Please design the underside of a drone's front right arm. It closes the arm's wiring channel and holds the drone off the ground, 29.5 mm below the arm's underside.

Origin: the fold pivot, x along the arm, z up from that underside, mm. The channel leaves the pivot at 35°, then runs along y 5.5 to the motor at (81.5, 5.5). It is 9 wide inside, and 18 across at the round motor pod. Toward the pivot the underside steps up 4, starting about 26 out. Keep 5.1 clear of the pivot axis for the arm's eye.

Screw bosses in the arm end at z 2.6, at (24.7, 8.1), (69.9, 2.9), (84.5, 11.8) and (84.5, −0.8), for 1.4 × 5 screws. A lamp window, 22.3 × 4.8 with a 26 × 7 flange on its inner side, sits at (50.3, 5.5).

A 1 m fall of the 155 g drone may land on this corner. 100,000 a year.

Cover and leg can be one ABS moulding, because the leg points along the mould's draw. That saves a joint exactly where the landing load enters.

The plate is 1.2 mm thick and lies inside the channel, flush with the arm's edges, with 0.05 mm of play all round. It follows the step near the pivot. Each screw head sinks 1.5 mm into a well, which leaves 1.1 mm under the head before the boss. The slot for the window is 22.5 × 5 mm, and the flange stays behind it.

The leg tapers from 7.6 × 9.2 mm at the plate to 3.5 × 6 mm at the foot, so it is widest where a sideways knock bends it most. I core it from above to walls of 1.1 to 1.3 mm, to avoid sink marks and save weight. A 0.8 mm blend softens the corner at the plate. A fall brings up to 0.155 × 9.81 × 1 = 1.5 J to this corner, and whether the leg stands it is to be tested.

CAD program (FreeCAD, mm):

```python
"""Front right cover."""

import math
import FreeCAD as App
import Part
from FreeCAD import Vector

WALL = 1.2
THIN_WALL = 1.0
DRAFT = 0.6  # degrees, on the plate's edges
CLEAR = 1.6
ARM_LENGTH, ARM_OFFSET, ARM_LEG = 81.5, 5.5, 29.5
ARM_WIDTH, ARM_DEPTH, POD_D, DOG_LEG = 11, 10, 20, 35
POD_BLEND, LEG_BLEND = 1.5, 0.8
ROOT_Z, STEP_FROM, STEP_TO = 4, 20, 26.5
EYE_D = 11.8
COVER_PLAY, COVER_SEAT, COVER_BORE, COVER_SINK = 0.05, 2.6, 2.9, 1.5
COVER_SCREWS = [(-56.8, 2.6), (-11.6, -2.6), (3, 6.3), (3, -6.3)]  # from the motor's axis
COVER_START = 1.5
WINDOW_AT, WINDOW_LENGTH, WINDOW_WIDTH = -31.2, 22.5, 5
LEG_BASE = [(1, -4.6, 0.8), (8.6, -4.6, 4), (8.6, 4.6, 4), (1, 4.6, 0.8)]
LEG_TIP = [(1.4, -3, 0.7), (4.9, -3, 2.2), (4.9, 3, 2.2), (1.4, 3, 0.7)]


def polar(r, angle):
    return r * math.cos(math.radians(angle)), r * math.sin(math.radians(angle))


def slope(angle):
    return math.tan(math.radians(angle))


def rect(x0, x1, y0, y1, r=0):
    return [(x0, y0, r), (x1, y0, r), (x1, y1, r), (x0, y1, r)]


def moved(points, dx, dy):
    return [(x + dx, y + dy, *r) for x, y, *r in points]


def corners(points):
    """Each corner of a closed outline: its place, the directions into and out of it, and its radius."""
    spots = [Vector(p[0], p[1], 0) for p in points]
    for k, p in enumerate(points):
        into = (spots[k] - spots[k - 1]).normalize()
        out_of = (spots[(k + 1) % len(spots)] - spots[k]).normalize()
        yield spots[k], into, out_of, p[2] if len(p) > 2 else 0


def inset(points, by):
    """A closed outline moved inward; its corner radii follow."""
    turn = math.copysign(1, sum(a[0] * b[1] - a[1] * b[0] for a, b in zip(points, [*points[1:], points[0]])))
    out = []
    for p, a, b, r in corners(points):
        q = p + Vector(0, 0, turn).cross(a + b) * (by / (1 + a.dot(b)))
        out.append((q.x, q.y, r and max(r - by * math.copysign(1, turn * a.cross(b).z), 0.15)))
    return out


def outline(points, z=0):
    """A wire from corners (a, b) or (a, b, radius)."""
    up = Vector(0, 0, z)
    runs = []
    for p, a, b, r in corners(points):
        p = p + up
        half = a.getAngle(b) / 2
        reach = r * math.tan(half)
        middle = p + (b - a).normalize() * (r / math.cos(half) - r) if r else p
        runs.append((p - a * reach, middle, p + b * reach, r))
    edges = []
    for (start, middle, end, r), following in zip(runs, [*runs[1:], runs[0]]):
        if r:
            edges.append(Part.Arc(start, middle, end).toShape())
        if (following[0] - end).Length > 1e-5:
            edges.append(Part.LineSegment(end, following[0]).toShape())
    return Part.Wire(edges)


def prism(points, root, tip, draft=DRAFT):
    """An extrusion that narrows from its root to its tip by the draft."""
    if not draft:
        return Part.Face(outline(points, root)).extrude(Vector(0, 0, tip - root))
    narrowed = inset(points, abs(tip - root) * slope(draft))
    return Part.makeLoft([outline(points, root), outline(narrowed, tip)], True, True)


def peg(at, root, tip, d):
    """A round boss, pin or hole."""
    return Part.makeCylinder(d / 2, tip - root, Vector(*at, root))


def arm_bar(by=0):
    """Plan of an arm from its pivot, through the dog-leg, to the motor's axis."""
    half, knee = ARM_WIDTH / 2 - by, ARM_OFFSET / slope(DOG_LEG)
    mitre = half * slope(DOG_LEG / 2)
    return [polar(half, DOG_LEG - 90), (knee + mitre, ARM_OFFSET - half, 2 + by), (ARM_LENGTH, ARM_OFFSET - half),
            (ARM_LENGTH, ARM_OFFSET + half), (knee - mitre, ARM_OFFSET + half, 6 - by), polar(half, DOG_LEG + 90)]


def on_arm(x, y=0):
    """A place measured from the motor's axis."""
    return ARM_LENGTH + x, ARM_OFFSET + y


def arm_body(by, top):
    """Bar and pod, inset from the outer face."""
    r = POD_D / 2 - by
    pod = Part.makeCone(r, r - top * slope(DRAFT), top, Vector(*on_arm(0), 0))
    body = prism(arm_bar(by), 0, top).fuse(pod).removeSplitter()
    edges = [e for e in body.Edges
             if e.BoundBox.ZLength > 0.9 * top and ARM_LENGTH - POD_D / 2 < e.CenterOfMass.x < ARM_LENGTH]
    return body.makeFillet(POD_BLEND + by, edges)


def under_arm(lift=0):
    """All that lies below the arm's underside, which steps up toward the root square to the dog-leg."""
    def along(x):
        return x * math.cos(math.radians(DOG_LEG)) + ARM_OFFSET * math.sin(math.radians(DOG_LEG))

    side = [(-60, -60), (140, -60), (140, 0), (along(STEP_TO), 0, 3), (along(STEP_FROM), ROOT_Z, 3), (-60, ROOT_Z)]
    body = prism(inset(side, -lift), -90, 110, 0)
    body.rotate(Vector(0, 0, 0), Vector(1, 0, 0), 90)
    body.rotate(Vector(0, 0, 0), Vector(0, 0, 1), DOG_LEG)
    return body


def leg_sections():
    return [moved(points, *on_arm(0)) for points in (LEG_BASE, LEG_TIP)]


def leg():
    """A leg, blended into the cover; the blend runs out at the cover's edge."""
    base, tip = leg_sections()
    part = Part.makeLoft([outline(base), outline(tip, -ARM_LEG)], True, True)
    part = part.fuse(peg(on_arm(0), 0, WALL / 2, 2 * POD_D)).removeSplitter()
    # the leg's outline on the underside, without the disc's rim
    edges = [e for e in part.Edges if abs(e.CenterOfMass.z) < 1e-3 and e.Length < POD_D]
    part = part.makeFillet(LEG_BLEND, edges)
    return part.common(peg(on_arm(0), -ARM_LEG, WALL / 2, POD_D - 2 * (THIN_WALL + 2 * COVER_PLAY)))


def leg_core():
    """The hollow of a leg."""
    base, tip = leg_sections()
    return Part.makeLoft([outline(inset(base, 1.1), WALL + 0.1), outline(inset(tip, 1.1), 2 - ARM_LEG)], True, True)


def cover_wells():
    return [peg(on_arm(*at), -1, COVER_SINK, COVER_BORE).fuse(peg(on_arm(*at), COVER_SINK, COVER_SEAT, CLEAR))
            for at in COVER_SCREWS]


def arm_cover():
    _, tip = leg_sections()
    cover = under_arm(WALL).multiFuse([peg(on_arm(*at), 0, COVER_SEAT, COVER_BORE + 1.9) for at in COVER_SCREWS])
    cover = cover.cut(under_arm())
    cover = cover.common(arm_body(THIN_WALL + COVER_PLAY, ARM_DEPTH))
    cover = cover.cut(peg((0, 0), 0, ARM_DEPTH, EYE_D - 1.6))
    cover = cover.cut(prism(rect(-10, COVER_START, -10, 10), 0, ARM_DEPTH, 0))
    cover = cover.removeSplitter().fuse(leg()).removeSplitter()
    for tool in [leg_core(), prism(inset(tip, 0.6), -ARM_LEG, 0.5 - ARM_LEG, 5), *cover_wells()]:
        cover = cover.cut(tool)
    x, y = on_arm(WINDOW_AT)
    window = rect(x - WINDOW_LENGTH / 2, x + WINDOW_LENGTH / 2, y - WINDOW_WIDTH / 2, y + WINDOW_WIDTH / 2, WINDOW_WIDTH / 2)
    return cover.cut(prism(window, 0, WALL, 0)).removeSplitter()


result = arm_cover()
Part.show(result)
```
